- Job: roof of a quadcopter's electronics bay, and bed for its battery.
- Datum: middle of the flight boards; x right, y toward the tail.
- Six 4 mm standoffs with M2 threads support it at (±10, -37.5), (±10, 20.5) and (±8, 63.5).
- A camera hood stands above the plate's level in front of y = -41.7.
- An antenna seat stands above the plate's level behind y = 67.8.
- A rubber pad 3 mm thick is glued on top, under the battery; it shares the plate's X-shaped webs.
- A strap up to 20 mm wide passes under the plate and round the battery.
- The battery's lead comes up at the tail.
- Load: 22 N from the battery at full throttle, anywhere between the standoffs.
- Arm bolts at (±23.5, 0), with heads of 11.5 mm, must stay reachable from above.
- 400 are needed a year, as light as the load allows.

The plate spans 58 mm between front and middle standoffs. The most stressed section is near y = -17, where a window leaves two strips of about 5 mm. With the whole 22 N right there, the stress is 22 × 20.5 × 37.5 / 58 / 6.73 = 43 MPa. Phenolic laminate 2 mm thick holds about 100 MPa and is half the weight of aluminium.

It is milled from sheet. The outline is 24 mm wide along most of the battery bed and swells to 26.4 mm at the middle standoffs, whose shoulders keep a strap from creeping. That width leaves the arm bolts free for a key. Windows between X-shaped webs take out weight, and a notch in the tail passes the battery lead. The upper and the lower outer edge each have a 0.3 mm chamfer. The strap bends round the lower one, which would fray it if left sharp. To cut that chamfer, the plate is turned over and located by its screw holes.

CAD program (CadQuery, mm):

```python
"""Top plate. Carries the battery; the strap passes under its two waists. z = 0 is its underside, above the flight boards."""

import math

import cadquery as cq

PLATE_T = 2  # thickness of the sheet
EDGE_BREAK = 0.3  # chamfer on the upper and lower outer edges; the strap bends round the lower one
CORNER_R = 1.1  # smallest inside radius of a routed piece
M2_CLEAR = 2.2
FRONT_POST = (10, -37.5)
MIDDLE_POST = (10, 20.5)
REAR_POST = (8, 63.5)
TOP_NOSE_Y = -41.3
TOP_PLATE = [(13, TOP_NOSE_Y, 3.5), (13, -35, 8), (11.9, -29.5, 14), (13, -23, 8), (13, -19.4, 1), (12, -18, 1.2), (12, 14, 5),
             (13.2, 17.5, 4), (13.2, 23.5, 4), (12, 27, 5), (12, 48, 10), (10.6, 60, 15), (11.2, 66.8, 3), (5.6, 66.8, 2), (3.6, 60.6, 4.4)]
TOP_WINDOWS = [[(8, -32.8, CORNER_R), (8, -24.2, CORNER_R), (0, -29, 9)],
               [(8, -18, CORNER_R), (0, -7.8, CORNER_R)],
               [(0, 39, CORNER_R), (7.4, 48.2, CORNER_R)],
               [(6.3, 51.7, 1.5), (6.3, 59, 1.5), (0, 56, 10)]]
WEB_TRIANGLES = [[(0, 8.6), (7, 18.8)], [(6.6, 22.2), (0, 31.4)]]
WEB_SIDE_WINDOWS = [[(7.9, -13.2), (7.9, 14), (3.5, 6.6), (3.5, -5.2)], [(8, 25), (8, 45), (3.5, 37.5), (3.5, 33)]]


def outline(corners):
    """A closed outline through corners (x, y, radius)."""
    path = cq.Workplane("XY")
    points = [cq.Vector(x, y) for x, y, _ in corners]
    for i, corner in enumerate(points):
        radius = corners[i][2]
        back = (points[i - 1] - corner).normalized()
        ahead = (points[(i + 1) % len(points)] - corner).normalized()
        half_angle = back.getAngle(ahead) / 2
        setback = radius / math.tan(half_angle)
        start = corner + back * setback
        middle = corner + (back + ahead).normalized() * (radius / math.sin(half_angle) - radius)
        end = corner + ahead * setback
        path = path.lineTo(start.x, start.y) if i else path.moveTo(start.x, start.y)
        path = path.threePointArc((middle.x, middle.y), (end.x, end.y))
    return path.close()


def both_sides(half):
    """The corners of a right half, and their mirror images on the left."""
    return half + [(-x, y, r) for x, y, r in reversed(half) if x]


def with_radius(points, radius):
    return [(x, y, radius) for x, y in points]


def pair(x, y):
    return [(x, y), (-x, y)]


def web_windows(radius):
    """The windows between the X-shaped webs of top plate and battery pad."""
    triangles = [both_sides(with_radius(t, radius)) for t in WEB_TRIANGLES]
    sides = [[(side * x, y, radius) for x, y in w] for w in WEB_SIDE_WINDOWS for side in (1, -1)]
    return [outline(corners) for corners in triangles + sides]


plate = outline(both_sides(TOP_PLATE)).extrude(PLATE_T).faces("|Z").edges().chamfer(EDGE_BREAK)

for window in [outline(both_sides(w)) for w in TOP_WINDOWS] + web_windows(CORNER_R):
    plate = plate.cut(window.extrude(PLATE_T))

result = (
    plate.faces(">Z")
    .workplane(origin=(0, 0, 0))
    .pushPoints(pair(*FRONT_POST) + pair(*MIDDLE_POST) + pair(*REAR_POST))
    .hole(M2_CLEAR)
)
```
